Water running down a switchboard's door must not get in behind a socket's flange. Seal the flange to the panel, both round the cut-out and round the four screw holes, which lie outside it.

Centre everything on the cut-out, 58 mm in diameter. The flange has a recess 68 mm square and 1.8 mm deep, with a hollow 61.2 mm across in the middle that gives no backing. Four solid round feet, 9 mm in diameter, stand in the recess at 56 × 56 mm and land on the panel; an M4 screw passes through each. The seal has to stay on the flange while the installer handles it. The number is 200,000 a year, for boxes in damp and splashed places.

The feet fix the gap at 1.8 mm, so the squeeze depends only on the thickness: 2.4 mm gives 0.6 / 2.4 = 25 %. EPDM stands weather and water.

A ring 61.2 mm inside and 66.8 mm outside goes round the cut-out. Its inner edge meets the edge of the hollow, so the flange backs its full width. Four eyes are joined to it, one round each foot. Their holes are 8.6 mm, stretched over the 9 mm feet, which holds the gasket on the flange without glue. The eyes are 11.2 mm outside and stay within the recess.

The edges on the panel's side are rounded by 0.6 mm to form a bead, while the back is flat. That bead, and eye walls only 1.3 mm wide in 2.4 mm rubber, rule out cutting from sheet. It is compression moulded between a cavity plate and a flat one.

CAD program (CadQuery, mm):

```python
"""Flange gasket. A bead round the panel's cut-out, and an eye round each of its screw holes."""

import cadquery as cq

FIXING = 56
HOLLOW_R = 30.6
GASKET_R = 33.4
GASKET_T = 2.4
BEAD_R = 0.6
FOOT_R = 4.5
EYE_R = 5.6
EYE_GRIP = 0.2

gasket = (
    cq.Workplane("XY")
    .circle(GASKET_R)
    .extrude(GASKET_T)
    .polarArray(GASKET_R, 45, 360, 4)
    .rect(EYE_R, EYE_R)
    .extrude(GASKET_T)
    .rarray(FIXING, FIXING, 2, 2)
    .circle(EYE_R)
    .extrude(GASKET_T)
    .rarray(FIXING, FIXING, 2, 2)
    .circle(FOOT_R - EYE_GRIP)
    .extrude(GASKET_T, combine="cut")
    .pushPoints([(0, 0)])
    .circle(HOLLOW_R)
    .extrude(GASKET_T, combine="cut")
)
gasket = gasket.faces("<Z").edges().fillet(BEAD_R)

result = gasket
```
